This spring closes a ventilation damper when the power fails, so it sits wound for most of its life.

Interfaces, with heights from the plate that it lies on:

- Inner end: a shaft 11.9 mm across, with a 1 mm slot through its axis and a flat 4.1 mm from the axis where the spring leaves the slot.
- Outer end: a fixed steel hoop, 39.8 mm inside radius, 1.2 mm thick and 22 mm high. It is open at one place, and its free edge can hold the spring.
- Room: 26 mm in height, under an insulating sheet.

Torque at the shaft: at least 2.7 Nm with the damper closed, and no more than 5 Nm after another 3.35 turns, fully open. It must wind smoothly, without coils locking together. It is fitted wound, from a cage. 60,000 a year.

A flat spiral fills a low, round space well. Strip 25 mm wide leaves 1 mm of the 26 mm height free. At 0.9 mm it enters the 1 mm slot, and about 3.4 m of it gives 0.59 Nm a turn.

With 4.8 turns of preload the closed torque is 2.8 Nm. Another 3.35 turns bring 4.8 Nm, inside the 5 Nm limit. The stress is then 6 x 4,810 / (25 x 0.9²) = 1,425 MPa, which calls for hardened and tempered spring steel. The strip is formed soft and hardened afterwards, since the end bends have only 2 mm radius.

The ends need no fasteners. A 9 mm tang sits in the slot, and the first half turn lies on the shaft. Outside, a 120° hook goes over the hoop's edge.

The coils are spaced wider toward the outside, where they draw in most during winding, so that they stay apart when fully wound. Grease covers what contact remains.

The part in CadQuery (millimetres):

```python
"""Main spring, on the shaft's axis; the upper face of the plate that it lies on is at z = 30.8.

It is drawn as fitted, 0.64 turns past closed, and so 5.44 turns tighter than the strip is formed:
free, every coil has 0.0101 less curvature per mm, and the outermost a radius of 64 mm instead of 39.
"""

import math
import cadquery as cq


def polar(radius, angle, about=(0, 0)):
    return (about[0] + radius * math.cos(math.radians(angle)), about[1] + radius * math.sin(math.radians(angle)))


MIDDLE_T = 2
Z_MIDDLE = 28.8
Z_MIDDLE_TOP = Z_MIDDLE + MIDDLE_T
END_PLAY = 0.1
FLOAT = 0.3
JOURNAL_PLAY = 0.1
STRIP_W = 25
STRIP_T = 0.9
HALF_TURNS = 49
COIL_GAP, COIL_TIGHTENING = 0.06, 0.005  # fully open the outer coils lie COIL_GAP apart, and each has this much more curvature per mm
INNER_COIL_GAP = 0.35
HOOK_R, HOOK_ANGLE, HOOK_L, TANG_L = 2, 120, 2, 11
Z_SPRING = Z_MIDDLE_TOP + END_PLAY + FLOAT
ARBOR_D = 12


def coil_radii():
    """The first half turn lies on the arbor and spares the tang's bend. The others lie the further apart the more they draw in as the spring is wound."""
    radii = [(ARBOR_D - JOURNAL_PLAY + STRIP_T) / 2]
    while len(radii) < HALF_TURNS:
        pitch = max((STRIP_T + COIL_GAP) * (1 + COIL_TIGHTENING * radii[-1]) ** 3, STRIP_T + INNER_COIL_GAP)
        radii.append(radii[-1] + pitch / 2)
    return radii


def spring_path():
    """From the tang outward, as (radius, angle) bends and (0, length) straights: half turns of growing radius, then the hook."""
    first, *others = coil_radii()
    lead = math.degrees(math.asin(HOOK_R / (first - HOOK_R)))
    return [(0, TANG_L - HOOK_R), (HOOK_R, 90 + lead), (first, 180 - lead), *[(radius, 180) for radius in others], (HOOK_R, -HOOK_ANGLE), (0, HOOK_L)]


def spring_start():
    return (math.sqrt((coil_radii()[0] - HOOK_R) ** 2 - HOOK_R**2) - TANG_L + HOOK_R, 0)


def walk(start, course, path):
    """The places and courses along a path of bends and straights; each step gives its middle and its end."""
    stations = [(start, course)]
    for radius, amount in path:
        place, course = stations[-1]
        for share in (0.5, 1):
            if radius:
                side = math.copysign(90, amount)
                stations.append((polar(radius, course - side + share * amount, polar(radius, course + side, place)), course + share * amount))
            else:
                stations.append((polar(share * amount, course, place), course))
    return stations


def trace(outline, edge, path):
    """Continues the outline from the first point of the edge to its last."""
    for k, (radius, _) in enumerate(path):
        middle, end = edge[2 * k + 1:2 * k + 3]
        outline = outline.threePointArc(middle, end) if radius else outline.lineTo(*end)
    return outline


path = spring_path()
stations = walk(spring_start(), 0, path)
left, right = [[polar(STRIP_T / 2, course + side, place) for place, course in stations] for side in (90, -90)]

outline = cq.Workplane("XY", origin=(0, 0, Z_SPRING)).moveTo(*left[0])
outline = trace(outline, left, path).lineTo(*right[-1])
outline = trace(outline, right[::-1], path[::-1]).close()

result = outline.extrude(STRIP_W)
```
